A 3 kg battery stands on a shelf inside the robot's front, and its top must not rock forward when the robot stops hard or is caught in a fall. Design what holds the top. Datum: y rearward from the axle, z from the floor, x from the middle.

The pack is 181 mm wide; its top is at z 503 and its front at y −157.4. A strap 1.5 mm thick runs over the top. Behind it, a flat plate faces forward at y −61.4, where M4 screws go through into posts at x ±60, z 522. A foam pad, 46 × 24 × 20 mm, is to press on the pack's front at z 489, squeezed to 19 mm. Expect about 40 N there. Keep below z 541 and behind y −185. The pack comes out forwards once this part is off. 30 a year.

The pack has to come out forwards, so the clamp reaches over it from behind and hooks down in front, and two screws release it. That is a folded strip: 5052 sheet, 3 mm thick, cut by laser and bent twice with a 4 mm inside radius.

The rear flange is 139 mm wide, to span both posts, and stands up to z 529. The roof's underside is at z 506, 1.5 mm above the strap. After 20 mm the roof narrows to 72 mm, which is enough for the pad, with 6 mm fillets at the step.

The front hook's inner face stands 19 mm ahead of the pack, so it squeezes the 20 mm pad by 1 mm. It ends at z 477, level with the pad's lower edge. At the hook's bend, 40 N on an 18.5 mm lever gives 40 × 18.5 / 111 = 7 MPa, so the sheet is strong enough with much in hand.

The part in build123d (millimetres):

```python
"""Battery clamp. Reaches over the pack from the front posts, and hooks down ahead of it."""

from build123d import *

def corners(x, y):
    return [(x, y), (-x, y), (-x, -y), (x, -y)]


SHEET = 3.04
THIN_SHEET = 1.9
BEND_R = 4
CLEAR = {2: 2.4, 2.5: 2.9, 3: 3.4, 4: 4.5, 5: 5.5, 6: 6.6}
POST = 19.05
POSTS = corners(60, 50)
POST_X = POSTS[0][0] + POST / 2
POST_Y = POSTS[0][1] + POST / 2
HIGH_SCREW_Z = 522
DRIVER_BAR_Z = (396, HIGH_SCREW_Z)
DRIVER_BAR = 14
BATTERY = (181, 77, 168)
PAD = (46, 24, 20)
PAD_FITTED = 19
FRONT_PADS_Z = (350, 489)
BATTERY_Y = -POST_Y - THIN_SHEET - PAD_FITTED - BATTERY[1] / 2
SHELF_FRONT = BATTERY_Y - BATTERY[1] / 2 - PAD_FITTED - SHEET
LIP_HALF = 36
CLAMP_Z, CLAMP_ROOT = 506, 20
FORWARD = Rot(90, 0, 0)


def bent_strip(plane, *points):
    """The edge of a folded sheet, along its middle line."""
    with BuildSketch(plane) as strip:
        with BuildLine():
            FilletPolyline(*points, radius=BEND_R + SHEET / 2)
        trace(line_width=SHEET)
    return strip.sketch


DRIVER_DECK_SCREWS = [(x, z) for z in DRIVER_BAR_Z for x, _ in POSTS[:2]]

back, roof, front = -POST_Y - THIN_SHEET - SHEET / 2, CLAMP_Z + SHEET / 2, SHELF_FRONT + SHEET / 2
with BuildPart() as clamp:
    extrude(bent_strip(Plane.YZ, (back, HIGH_SCREW_Z + DRIVER_BAR / 2), (back, roof), (back - CLAMP_ROOT, roof)), POST_X, both=True)
    extrude(bent_strip(Plane.YZ, (back - CLAMP_ROOT, roof), (front, roof), (front, FRONT_PADS_Z[1] - PAD[1] / 2)), LIP_HALF, both=True)
    fillet(clamp.edges().filter_by(Axis.Z).filter_by(lambda edge: abs(edge.center().Y - back + CLAMP_ROOT) < 0.01), 6)
    with Locations(*[Pos(x, back, z) * FORWARD for x, z in DRIVER_DECK_SCREWS[2:]]):
        Hole(CLEAR[4] / 2, SHEET)

result = clamp.part
```
